This double-acting piston drives the jaws of a lathe chuck through a hollow stem. Its rear face is height 0.
- Runs in a 108 mm bore with a 102 x 3 O-ring; travel is 9 mm in a chamber 21 mm long, and the piston itself is the stop at both ends.
- Stem: 35.94 mm, with a 40 mm shoulder against the piston's front face. A 36 x 1.75 circlip holds it 6 mm behind the shoulder; its lugs reach radius 22.6 mm and need room for pliers. An O-ring on the stem, at height 9, seals against the piston's bore.
- At the rear stop, a rim of 99 mm bore stands 4.5 mm above the chamber floor and must be cleared.
- Air at up to 0.9 MPa on either side must reach the whole face from the end stops.
- Clamping pull 6.7 kN, through the circlip. 1,000 a year.

A chamber of 21 mm less 9 mm of travel fixes the thickness at 12 mm. The piston is turned from aluminium: seal groove and bore in one chucking, so that they run true, then the rear face, where a 3 mm end mill cuts both air slots in one pass.

A 50 mm recess, 6 mm deep, takes the circlip and pliers, and leaves a 6 mm web between circlip and shoulder. The bore has a tapered mouth that eases it over the stem's O-ring.

The outside is 107.8 mm, so the O-ring bridges 0.1 mm a side. Its groove is 2.55 mm deep from the cylinder wall, which squeezes the 3 mm cord by 15%. The rear edge steps up 4.8 mm outside a 98 mm diameter, to clear the standing rim.

On both faces only a 60 mm boss touches the stop. The rest lies at least 0.7 mm back, so air can spread over it at once. At the rear stop an unbroken boss would shut the air out of the 50 mm recess, about 12% of the piston's rear face, until the piston lifts. So a slot 3 mm wide and 0.7 mm deep runs through the rear boss on two opposite sides, from the recess to the relieved face.

The model, in CadQuery:

```python
"""Piston."""

from math import radians, tan
import cadquery as cq

CYLINDER_D, CEILING_Z = 108, 44
EDGE, EDGE_BREAK = 0.5, 0.3  # lead-ins on bores and spigots
FREE = 0.2  # play of loose fits, and where an O-ring bridges the gap
STROKE = 9
DISC_T = 7
DISC_Z = CEILING_Z - DISC_T
FLOOR_Z = 16
SPIGOT_Z = 20.5
SPIGOT_BORE = 99
PISTON_Z = FLOOR_Z + STROKE
PISTON_T = DISC_Z - PISTON_Z
PISTON_BOSS_D, PISTON_RELIEF, PISTON_RECESS_D, PISTON_RECESS = 60, 0.7, 50, 6
PISTON_SLOT_W = 3  # lets air through the rear boss into the recess
STEM_D = 36
PISTON_SEAL = (102, 3)
GROOVES = {1: (0.75, 1.4), 1.5: (1.2, 2), 2: (1.6, 2.7), 3: (2.55, 3.5)}


def groove(r, floor, z0, z1):
    """Corners of a square groove in a turned face of radius r."""
    return [(r, z0), (floor, z0), (floor, z1), (r, z1)]


def shaft_groove(r, bore, seal, z):
    """O-ring groove in a shaft of radius r that seals against a bore."""
    depth, width = GROOVES[seal[1]]
    return groove(r, bore / 2 - depth, z - width / 2, z + width / 2)


def ramp(step):
    """Length of a 30 degree lead-in over a step in radius."""
    return step / tan(radians(30))


PISTON_R = (CYLINDER_D - FREE) / 2
PISTON_STEP_R, PISTON_STEP = SPIGOT_BORE / 2 - EDGE, SPIGOT_Z - FLOOR_Z + EDGE_BREAK  # clears the rim that stands on the chamber floor
PISTON_SEAL_Z = (PISTON_STEP + PISTON_T - PISTON_RELIEF) / 2
PISTON_GROOVE = shaft_groove(PISTON_R, CYLINDER_D, PISTON_SEAL, PISTON_SEAL_Z)
PISTON_BOSS = [(PISTON_BOSS_D / 2, 0), (PISTON_BOSS_D / 2 + PISTON_RELIEF, PISTON_RELIEF)]
PISTON_REAR = [*PISTON_BOSS, (PISTON_STEP_R, PISTON_RELIEF), (PISTON_STEP_R, PISTON_STEP), (PISTON_R - EDGE, PISTON_STEP), (PISTON_R, PISTON_STEP + EDGE)]
PISTON_FRONT = [(r, PISTON_T - z) for r, z in (*PISTON_BOSS, (PISTON_R - EDGE, PISTON_RELIEF), (PISTON_R, PISTON_RELIEF + EDGE))]
PISTON_MOUTH = [(STEM_D / 2 + EDGE, PISTON_T), (STEM_D / 2, PISTON_T - ramp(EDGE))]

bore = [*PISTON_MOUTH, (STEM_D / 2, PISTON_RECESS), (PISTON_RECESS_D / 2, PISTON_RECESS), (PISTON_RECESS_D / 2, 0)]
piston = (
    cq.Workplane("XZ")
    .polyline(PISTON_REAR + PISTON_GROOVE + PISTON_FRONT[::-1] + bore)
    .close()
    .revolve(360, (0, 0, 0), (0, 1, 0))
)
# Air slots, one cut across the rear boss, as deep as the relieved face
piston = piston.cut(cq.Workplane("XY").box(CYLINDER_D, PISTON_SLOT_W, 2 * PISTON_RELIEF))

result = piston
```
